The motor of a hollow robot joint drives its reducer through this pinion. Positions are measured forward from a shoulder on the rotor shaft.

- Shaft: 8.03 mm across up to 7.0 mm, then a nose of 7.64 mm with two flats 6.94 mm apart, from 7.3 to 9.5 mm. The shaft is hollow, with a 5.6 mm bore that must stay open.
- Three planets of 27 teeth, module 0.5, 20 degrees, on a 12.75 mm orbit, from 6.15 to 9.65 mm. The fixed ring around them has 78 teeth.
- Backlash of 0.03 mm; the planets' teeth are already thinned by half of that.
- A carrier cheek with a 13.6 mm bore turns around the pinion from 5.0 to 5.9 mm. Another part turns at 9.75 mm.
- Peak torque 2.8 Nm both ways; speed up to about 5,400 rpm, in grease.
- The pinion must not slip or loosen on the shaft.
- 1,500 a year.

The ring and planets fix the tooth count: 78 − 2 × 27 = 24. The tips lie on 13 mm and pass the cheek with 0.3 mm a side. Each mesh carries 2.8 Nm / (3 × 6 mm) = 155 N.

Only the front end meshes, but the pinion is 9.5 mm long, because the rest of it grips the shaft. Its 8 mm bore is 0.03 mm smaller than the seat and holds over 6.8 mm. I estimate at least 3.4 Nm of grip at the loose end of the tolerances, to be tested. At the front, the bore narrows to two flats 7 mm apart, which back up the press fit if it ever slips.

The teeth run the full length, so the hob passes straight through. Under their roots, 1.4 mm of steel surrounds the bore.

The material is 16MnCr5, case-hardened for the teeth. The flats are broached while it is soft, and the round bore is ground after hardening, because the press fit depends on it.

The part in build123d (millimetres):

```python
"""First sun. Pressed on by its long round bore, up to the rotor's shoulder; the planets run on its front end.
Z points forward, and the shoulder lies at z = -27.2."""

import math
from build123d import *

edge = 0.2
module, pressure_angle, thinning = 0.5, 20, 0.015  # each tooth is thinned, so a mesh has 0.03 of backlash; the gears run in grease
sun1_teeth = 24
carrier_z = -15.8
carrier_t = 1.5
window_z = carrier_z - carrier_t
bush_proud, carrier_float = 0.15, 0.25  # the part that turns at 9.75 mm is a bush: it stands 0.15 out of the carrier's front cheek, and 0.25 from the pinion
sun1_z, sun1_w, sun1_bore = window_z - bush_proud - carrier_float, 9.5, 8  # pressed on over 6.8
nose_d = 7.7
nose_flats = 7
nose_l = 2.2
web_z = -34.5


def polar(r, angle):
    return r * math.cos(math.radians(angle)), r * math.sin(math.radians(angle))


def chamfered(line, inside=False):
    """A turned outline with its chamfers worked out; both of its ends run into end faces."""
    far = 1000 if inside else -1000
    full = [(far, line[0][1]), *line, (far, line[-1][1])]
    out = []
    for before, here, after in zip(full, full[1:], full[2:]):
        d, z = here[:2]
        if len(here) == 2:
            out.append((d, z))
            continue
        for other in (before, after):
            dr, dz = (other[0] - d) / 2, other[1] - z
            step = here[2] / math.hypot(dr, dz)
            out.append((d + 2 * dr * step, z + dz * step))
    return out


def half_section(outside, inside=None):
    """The sketch that a turned piece is revolved from."""
    back = chamfered(inside, True) if inside else [(0, outside[0][1]), (0, outside[-1][1])]
    points = [(d / 2, z) for d, z in chamfered(outside) + back[::-1]]
    return Plane.XZ * Face(Wire.make_polygon(points))


def sleeve(d, z, length, chamfer=0):
    """The outline of a plain cylinder or bore from z to the rear."""
    return [(d, z, chamfer), (d, z - length, chamfer)] if chamfer else [(d, z), (d, z - length)]


def tip_d(teeth):
    return module * (teeth + 2)


def root_d(teeth):
    return module * (teeth - 2.5)


def base_d(teeth):
    return module * teeth * math.cos(math.radians(pressure_angle))


def flank(teeth, d, thin):
    """Half the angle that an involute tooth spans at diameter d."""
    involute = lambda a: math.tan(a) - a
    half = (math.pi * module / 2 - thin) / (module * teeth) + involute(math.radians(pressure_angle))
    return math.degrees(half - involute(math.acos(min(base_d(teeth) / d, 1))))


def toothed(teeth, inner_d, outer_d, thin):
    """The outline of a spur gear between two diameters, one tooth on +X."""
    edges, step = [], 360 / teeth
    start_d = max(inner_d, base_d(teeth))  # under the base circle lies the rounded root
    ds = (start_d, 0.6 * start_d + 0.4 * outer_d, outer_d)
    side = lambda k, way, d: polar(d / 2, k * step + way * flank(teeth, d, thin))
    for k in range(teeth):
        edges += [Edge.make_three_point_arc(*[side(k, way, d) for d in ds]) for way in (-1, 1)]
        edges += [Edge.make_three_point_arc(side(k, -1, outer_d), polar(outer_d / 2, k * step), side(k, 1, outer_d)),
                  Edge.make_three_point_arc(side(k, 1, start_d), polar(inner_d / 2, (k + 0.5) * step), side(k + 1, -1, start_d))]
    return Face(Wire(edges))


def spur(teeth):
    """The outline that a hob leaves; the blank gives the tips."""
    return toothed(teeth, root_d(teeth), tip_d(teeth) + 0.1, thinning)


sun1_end_z, nose_z = sun1_z - sun1_w, sun1_z - nose_l
sun1_step_z = nose_z + edge / 2
sun1_outside = sleeve(tip_d(sun1_teeth), sun1_z, sun1_w, edge)
sun1_inside = [(nose_flats - 0.1, sun1_z), (nose_flats - 0.1, sun1_step_z), (sun1_bore, sun1_step_z), (sun1_bore, sun1_end_z, edge)]

with BuildPart() as sun:
    revolve(half_section(sun1_outside, sun1_inside), Axis.Z)
    extrude(spur(sun1_teeth), amount=-web_z, both=True, mode=Mode.INTERSECT)
    with BuildSketch(Plane.XY.offset(sun1_z)):  # two flats back up the press fit
        Circle(nose_d / 2)
        Rectangle(nose_d, nose_flats, mode=Mode.INTERSECT)
    extrude(amount=-sun1_w, mode=Mode.SUBTRACT)

result = sun.part
```
